- A non-return flap: it lets water and dirt into a pool robot's filter, and keeps the dirt in when the pump stops.
- Datum: the centre of the intake, a flat-topped opening 18 × 120 mm with a rim 2 mm wide.
- Fixing points: three 3.5 mm screws with 6.6 mm heads, 13 mm to one side of the centre, 45 mm apart along the opening.
- Flow: 8.5 m³/h upward in service. The flap should then swing open by about 60°.
- It must close by itself in still water.
- Sand, leaves, chlorinated water up to 35 °C.
- 40,000 a year, replaceable.

A strip of sheet rubber is valve, hinge and spring in one, with no pivot for sand to jam. I cut it from 1.5 mm EPDM, which stands chlorine; a flat outline with three holes needs only a steel-rule die.

The flap is 29 × 124 mm with R2 corners. It covers the opening and its 2 mm rim on three sides. On the fourth it runs on to the screws, whose holes are 3.6 mm and lie 5 mm from the edge.

Thickness follows from the flow. Through 2,160 mm² the water moves at 1.1 m/s and can push with about 0.6 kPa, or 1.3 N. At 9 mm from the hinge line that is 12 N·mm. At a modulus of 5 MPa this spread push lifts the free edge to only about 23°; 60° takes about 30 N·mm, or 1.6 kPa. The flap gets the rest by standing in the way. At 60° its edge is about 14 mm up and leaves a gap of some 1,900 mm², ends included. The jet contracts to about 0.7 of that, runs at 1.8 m/s and so puts about 1.6 kPa across the flap. A 3 mm sheet, eight times as stiff, would open about half as far and cost about four times the pressure. The exact lift is to be tested.

The model, in CadQuery:

```python
"""Intake flap. The origin is the filter's middle, level with the intake's rim; the intake's centre lies at (2, -52), and the water rises along +Z."""

import cadquery as cq

INTAKE = (87, -52)
INTAKE_SIZE = (18, 120)
FILTER_X = 85
FLAP_T = 1.5
FLAP_SCREW = (-13, 45)
FLAP_HOLE_D = 3.6


def flap_screws():
    return [(INTAKE[0] - FILTER_X + FLAP_SCREW[0], INTAKE[1] + k * FLAP_SCREW[1]) for k in (-1, 0, 1)]


x, y = INTAKE[0] - FILTER_X, INTAKE[1]
x0, x1 = x + FLAP_SCREW[0] - 5, x + INTAKE_SIZE[0] / 2 + 2
width = INTAKE_SIZE[1] + 4

result = (
    cq.Workplane("XY")
    .center((x0 + x1) / 2, y)
    .rect(x1 - x0, width)
    .extrude(FLAP_T)
    .edges("|Z")
    .fillet(2)
    .faces(">Z")
    .workplane(origin=(0, 0, FLAP_T))
    .pushPoints(flap_screws())
    .hole(FLAP_HOLE_D)
)
```
